Three crimped contacts at the end of a servo's lead need an insulating housing that plugs onto 0.64 mm square pins at 2.54 mm pitch and is pulled off by hand many times. Each contact is 1.6 x 1.2 mm and 11.6 mm long, goes in from the lead's side until its front stands 13.3 mm from that entry face, and has a springy lance 0.8 mm wide that stands out 0.5 mm, with its free end 6.65 mm from the same face. The receiver's socket is 8.0 x 2.6 mm and 9 mm deep, with bevels at the corners of one long side; 500,000 housings a year.

Nylon 6 is tough enough for thin walls round three contacts, and it moulds in one shot. Three core pins form the ways, 1.95 x 1.5 mm at the entry and tapering toward the front, so the contacts slide in easily and end up well guided. About 0.6 mm of plastic stands between neighbouring ways at the entry.

Each lance springs out into a window whose edge lies 6.4 mm from the entry, 0.25 mm behind the lance's end, and holds the contact against a pull on the lead. One slide forms all three windows.

The nose is 7.8 x 2.42 mm, with two bevelled corners that match the socket and show which way round the plug goes. On bare pins nothing stops a reversed plug. Behind it, the last 4.9 mm step out to 8.3 x 2.9 mm as a grip for the fingers. The pin holes are 0.9 mm square, with funnelled mouths to catch the pins.

CAD program (CadQuery, mm):

```python
"""Plug housing."""

import cadquery as cq

DEEP_DRAFT = 0.5
PLUG_PITCH, PLUG_L, PLUG_W, PLUG_T, PLUG_BEVEL = 2.54, 14.2, 7.8, 2.42, 0.35
GRIP_L, GRIP_W, GRIP_T, GRIP_OFFSET = 4.9, 8.3, 2.9, 0.15  # the grip steps out on both edges and on the broad face without windows
WAY_W, WAY_T, WAY_L, PIN_HOLE = 1.95, 1.5, 13.3, 0.9
WINDOW_W, WINDOW_L, WINDOW_Y = 1.3, 4.2, 6.4


def up(z):
    """A workplane at height z that faces up."""
    return cq.Workplane("XY", origin=(0, 0, z))


WAYS = [(k * PLUG_PITCH, 0) for k in (-1, 0, 1)]


def plug_ways():
    return up(0).pushPoints(WAYS).rect(WAY_W, WAY_T).extrude(WAY_L, taper=DEEP_DRAFT)


def plug_windows():
    return (
        cq.Workplane("XZ")
        .pushPoints([(x, WINDOW_Y + WINDOW_L / 2) for x, _ in WAYS])
        .rect(WINDOW_W, WINDOW_L)
        .extrude(-PLUG_T)
    )


# the lead enters at z = 0, the pins at the top
grip = cq.Sketch().rect(GRIP_W, GRIP_T).vertices().fillet(0.2).reset()
plug = (
    cq.Workplane("XY", origin=(0, -GRIP_OFFSET, 0))
    .placeSketch(grip)
    .extrude(GRIP_L, taper=DEEP_DRAFT)
)

# two bevels key it in a receiver's socket
nose = cq.Sketch().rect(PLUG_W, PLUG_T).vertices("<Y").chamfer(PLUG_BEVEL).reset()
plug = plug.union(up(GRIP_L).placeSketch(nose).extrude(PLUG_L - GRIP_L, taper=DEEP_DRAFT))

# Ways for the contacts, and funnelled holes for the pins
plug = plug.cut(plug_ways())
funnel = (
    up(PLUG_L)
    .rect(PIN_HOLE + 0.6, PIN_HOLE + 0.6)
    .workplane(offset=-0.3)
    .rect(PIN_HOLE, PIN_HOLE)
    .loft()
)
for x, y in WAYS:
    plug = plug.cut(funnel.translate((x, y, 0)))
plug = plug.cut(up(PLUG_L).pushPoints(WAYS).rect(PIN_HOLE, PIN_HOLE).extrude(WAY_L - PLUG_L))

# Windows that the contacts' lances latch into
plug = plug.cut(plug_windows())

result = plug
```
